Four leads, of 5, 5, 3 and 3 mm, must pass through the wall of a mower's sealed electronics bay without letting a hose jet in. The wall has an open notch, 14 mm wide at its floor and widening by 1° a side up to the rim, 29.4 mm higher. It is 3.2 mm thick at the notch's floor and 2.5 mm at the rim. A lid with a sponge gasket closes on the rim, and the lid's edge reaches down to 2.4 mm below it. The leads arrive with their plugs already on. In one of the two notches a thin coaxial lead replaces a 5 mm one and brings its own 5.3 mm sleeve. Each mower has two notches, so the need is 200,000 a year.

EPDM stands water and weather and stays soft, and a block this small is pressed in a simple two-part mould.

The block slides down into the notch like a gate. Two 1.5 mm flanges, 3.4 mm apart, straddle the wall and overlap it by 1.5 to 2 mm. The body between them is 0.65 mm too wide on each side. That squeeze seals the flanks and presses the rubber onto the leads.

Plugs don't fit through 3 and 5 mm holes, so after moulding a knife cut runs from the top through all four. The leads are laid in sideways, and the notch closes the cut. The holes therefore stand in one column, with at least 2 mm of rubber between them.

The top is level with the rim, so the lid's gasket runs straight across. The flanges end 2.9 mm lower, clear of the lid's edge.

The model, in CadQuery:

```python
"""Cable seal. Slides down over the wall; the lid's gasket closes on its top.
Heights (z) count from the ground under the mower: the notch's floor is at 128, the wall's rim at 157.4. The leads run along x."""

import math
import cadquery as cq

SIDES = (-1, 1)
RIM_Z = 157.4
LID_Z = 160
SEAL_Z = 128
SEAL_W = 14
SEAL_HOLES = [(133, 5), (140, 5), (146.5, 3), (151.5, 3)]  # (z, diameter)


def tan(degrees):
    return math.tan(math.radians(degrees))


# A knife cut from the top through all four holes lets the cables in with their plugs on; the wall squeezes it shut
top = SEAL_W / 2 + (RIM_Z - SEAL_Z) * tan(1)
seal = (
    cq.Workplane("YZ")
    .polyline([
        (SEAL_W / 2 + 0.65, SEAL_Z),
        (top + 0.65, RIM_Z),
        (-top - 0.65, RIM_Z),
        (-SEAL_W / 2 - 0.65, SEAL_Z),
    ])
    .close()
    .extrude(2, both=True)
)

z0, z1 = SEAL_Z - 2, LID_Z - 5.5
for s in SIDES:
    flange = (
        cq.Workplane("XY")
        .box(3.2 - 1.7, 18, z1 - z0)
        .edges("|X")
        .fillet(1)
        .translate((s * (1.7 + 3.2) / 2, 0, (z0 + z1) / 2))
    )
    seal = seal.union(flange)

for z, d in SEAL_HOLES:
    seal = seal.cut(cq.Workplane("YZ").center(0, z).circle(d / 2).extrude(4, both=True))

result = seal
```
